Users change a microscope's magnification by turning this part, which also covers the lenses. It is fixed from below to a 41 mm round lens carrier with M3 threads at (±11.5, ±11.5) mm; heights run from the carrier's lower face. A fixed retaining ring reaches out to 29.9 mm radius down to 26.5 mm above that face, its screw heads to 29.3 mm radius down to 24.1 mm, and the head's underside, 63 mm across, lies at 27.5 mm. Lens cells leave it within 14.6 mm radius and lean inward, to 13.1 mm radius at 13 mm below it on one axis, and ending 4 mm below it on the other; the object lies 87 mm below and needs 60 mm of free space. Turning takes 250 N mm by finger; 10,000 a year, indoors.

A thin cup with inner posts and a ribbed grip comes out of one die in A380 and needs no machining, so casting fits 10,000 a year.

The grip is 64.5 mm across, so 250 N mm takes only 8 N at the rim. Its 160 ribs are 0.3 mm deep and run along the die's draw. The top edge stops 0.3 mm below the head, a narrow gap against dust, and its 30.4 mm inner radius clears the fixed ring by 0.5 mm and the screw heads by 1 mm.

Four posts stand on the carrier. The shoulders of their webs reach 2.5 mm up its side with 0.08 mm of play and centre the shell. Countersunk holes keep the screw heads flush.

Below the grip the shell narrows to a floor 3 mm thick, which ends 15 mm under the carrier and leaves 72 mm to the object. One rounded square window, 23 mm wide, has its corners toward the lens cells and serves all four.

CAD program (build123d, mm):

```python
"""Turret shell; z = 0 lies 48 mm above the carrier's lower face."""

from math import atan2, degrees, radians, tan
from build123d import *

SIDES = (1, -1)  # right, left
UP = (Align.CENTER, Align.CENTER, Align.MIN)
DRAFT = 1
CLEAR = {2: 2.4, 2.5: 2.9, 3: 3.4, 4: 4.5}
BAND_Z = -20.5
CARRIER_D = 41
CARRIER_Z = -48
SHELL_D, SHELL_Z, SHELL_GRIP, SHELL_CONE, SHELL_RIBS, RIB_DEPTH = 64.5, -63, 12, (59.5, 50.5), 160, 0.3
SHELL_FLOOR, SHELL_WINDOW, SHELL_SCREWS = 3, 23, [(x * 11.5, y * 11.5) for x in SIDES for y in SIDES]


def slope(angle):
    return tan(radians(angle))


def profile(*points):
    """A lathe profile of (r, z); a third number breaks that corner by so much."""
    out = []
    for before, p, after in zip((points[-1], *points), points, (*points[1:], points[0])):
        here = Vector(*p[:2])
        out += [tuple(here + (Vector(*q[:2]) - here).normalized() * p[2])[:2] for q in (before, after)] if len(p) > 2 else [p]
    return out


SHELL_TOP = BAND_Z - 0.3


def turn(points, mode=Mode.ADD):
    """Revolves a profile of (r, z) in the part in hand."""
    with BuildSketch(Plane.XZ) as section:
        Polygon(*points, align=None)
    revolve(section.sketch, Axis.Z, mode=mode)


def above(points, z):
    return [Pos(x, y, z) for x, y in points]


def posts(points, z, height, d, toward, reach, web=None, draft=DRAFT):
    """Drafted screw bosses that end at z, each tied by a web to the wall that lies away from toward."""
    with BuildPart() as part:
        for x, y in points:
            with BuildSketch(Plane.XY.offset(z)) as section:
                with Locations(Pos(x, y) * Rot(0, 0, degrees(atan2(y - toward[1], x - toward[0])))):
                    if web:
                        Circle(d / 2)
                        Rectangle(reach, web, align=(Align.MIN, Align.CENTER))
                    else:
                        SlotCenterPoint((reach / 2, 0), (reach, 0), d)
            extrude(section.sketch, height, taper=-draft)
    return part.part


def flutes(d, count, depth):
    """A straight-ribbed outline."""
    with BuildSketch() as ribs:
        Polygon(*[tuple(Vector(d / 2 - depth * (k % 3 == 2), 0).rotate(Axis.Z, (k // 3 + (-0.15, 0.15, 0.5)[k % 3]) * 360 / count))[:2] for k in range(3 * count)], align=None)
    return ribs.sketch


with BuildPart() as ribs:  # four posts carry the shell, and the shoulders of their ribs centre it on the carrier
    add(posts(SHELL_SCREWS, CARRIER_Z + 2.5, SHELL_Z - CARRIER_Z - 1, 7, (0, 0), 12, web=2.2))
    with Locations((0, 0, CARRIER_Z)):
        Cylinder(CARRIER_D / 2 + 0.08, 3, align=UP, mode=Mode.SUBTRACT)
    turn([(0, SHELL_Z), (SHELL_CONE[1] / 2 - 1, SHELL_Z), (SHELL_CONE[0] / 2 - 1, SHELL_TOP - SHELL_GRIP), (0, SHELL_TOP - SHELL_GRIP)], Mode.INTERSECT)
with BuildPart() as shell:
    loft([Pos(0, 0, SHELL_TOP - down) * flutes(SHELL_D - 2 * down * slope(DRAFT), SHELL_RIBS, RIB_DEPTH) for down in (0, SHELL_GRIP)])
    turn(profile((0, SHELL_Z), (SHELL_CONE[1] / 2, SHELL_Z, 0.8), (SHELL_CONE[0] / 2, SHELL_TOP - SHELL_GRIP), (0, SHELL_TOP - SHELL_GRIP)))
    floor = SHELL_Z + SHELL_FLOOR
    turn([(0, floor), (22.2, floor), (23.3, floor + 1), (27.5, SHELL_TOP - SHELL_GRIP + 1.5), (30.2, SHELL_TOP - 6), (30.4, SHELL_TOP), (0, SHELL_TOP)], Mode.SUBTRACT)
    add(ribs.part)
    with BuildSketch(Plane.XY.offset(floor)):
        RectangleRounded(SHELL_WINDOW, SHELL_WINDOW, 5.5, rotation=45)
    extrude(amount=-SHELL_FLOOR, taper=2, mode=Mode.SUBTRACT)
    with Locations(*above(SHELL_SCREWS, SHELL_Z)):
        Cone(CLEAR[3] / 2 + 0.3, CLEAR[3] / 2, CARRIER_Z - SHELL_Z, align=UP, mode=Mode.SUBTRACT)
        Cone(3.4, 1.4, 2, align=UP, mode=Mode.SUBTRACT)

result = shell.part
```
